One block feeds a row of four small valves: three pressure regulators, 15 mm wide, then a vacuum valve of 12 mm.

**Valves**, on top: each base is 38 mm deep. From its middle, an inlet lies 6 mm to the rear and an outlet 6 mm to the front, both 2.5 mm. M3 screws lie 16 mm to the front and rear.

**Lines:** M5 fittings, 8 mm across flats. One air supply serves all three regulators, and vacuum is separate. Supplies enter from below; the four outlets leave at the front.

**Relief valve:** M8 x 1 with an 8 mm stud, on the air supply at the regulators' end.

**Mounting:** a 3 mm sheet behind, with two M4 x 8 screws 32 mm apart, level, 11 mm above the block's underside.

Air is at 0.75 bar, up to 0.9 in a fault; vacuum is -0.98 bar. Two blocks a rig, 20 a year.

The block is mostly crossing holes, so it is milled and drilled from 6061-T6 and anodised. It measures 72 x 44 x 22 mm. The valves stand at 16 mm pitch, which leaves 1 mm between regulators.

One 7 mm gallery, drilled 48 mm deep from the end, supplies all three regulators. Seven millimetres is also the tapping size for M8 x 1, so its mouth takes the relief valve without another drill. It stops more than 7 mm short of the vacuum passage, which keeps air and vacuum apart.

The gallery lies 11 mm up, under the rear ports. The outlets run in from the front only 6 mm up and meet the front ports, with more than 6 mm of metal between them and the gallery. The two supplies enter from below, straight into gallery and vacuum port.

The mounting holes are 9.5 mm deep, and their drill points stay at least 2 mm from the gallery. At under 1 bar that wall is ample.

The part in FreeCAD (millimetres):

```python
"""Manifold."""

import FreeCAD as App
import Part
from FreeCAD import Vector

manifold_length, manifold_depth, manifold_h = 72, 44, 22
station_pitch = 16
stations = [(k - 1.5) * station_pitch for k in range(4)]
valve_port_y, valve_screw_y, valve_port_d = 6, 16, 2.5
gallery_d = 7
gallery_depth = 48
gallery_z = 11
gallery_thread = 8
outlet_z, relief_stud_h = 6, 8
mount_x = station_pitch
tap_drill = {3: 2.5, 4: 3.3, 5: 4.2, gallery_thread: gallery_d}
drill_point = 0.3  # of the drill's diameter
DOWN = Vector(0, 0, -1)


def top(x, y):
    return Vector(x, y, manifold_h), DOWN


# each place is a point on the surface and the drilling direction
valve_screw_places = [top(x, side * valve_screw_y) for x in stations for side in (-1, 1)]
outlet_places = [(Vector(x, -manifold_depth / 2, outlet_z), Vector(0, 1, 0)) for x in stations]
inlet_places = [(Vector(x, valve_port_y, 0), Vector(0, 0, 1)) for x in stations[1::2]]
mount_places = [(Vector(side * mount_x, manifold_depth / 2, gallery_z), Vector(0, -1, 0)) for side in (-1, 1)]
relief_place = (Vector(-manifold_length / 2, valve_port_y, gallery_z), Vector(1, 0, 0))
manifold_holes = [
    *[(place, 3, 7.5, 10) for place in valve_screw_places],
    *[(place, 5, 6, manifold_depth / 2 - valve_port_y + 2) for place in outlet_places],
    *[(place, 5, 6, gallery_z) for place in inlet_places],
    *[(place, 4, 7, 9.5) for place in mount_places],
    (relief_place, gallery_thread, relief_stud_h + 2, gallery_depth),
    *[(top(x, valve_port_y), 0, 0, manifold_h - gallery_z + 1) for x in stations],
    *[(top(x, -valve_port_y), 0, 0, manifold_h - outlet_z) for x in stations]]

manifold = Part.makeBox(manifold_length, manifold_depth, manifold_h,
                        Vector(-manifold_length / 2, -manifold_depth / 2, 0))
manifold = manifold.makeFillet(1, [e for e in manifold.Edges if e.BoundBox.ZLength > manifold_h / 2])
for (point, direction), thread, thread_depth, depth in manifold_holes:
    size = tap_drill.get(thread, valve_port_d)
    manifold = manifold.cut(Part.makeCylinder(size / 2, depth, point, direction))
    if thread:
        manifold = manifold.cut(Part.makeCylinder(thread / 2, thread_depth, point, direction))
    manifold = manifold.cut(
        Part.makeCone(size / 2, 0, drill_point * size, point + direction * depth, direction))

result = manifold.removeSplitter()
Part.show(result)
```
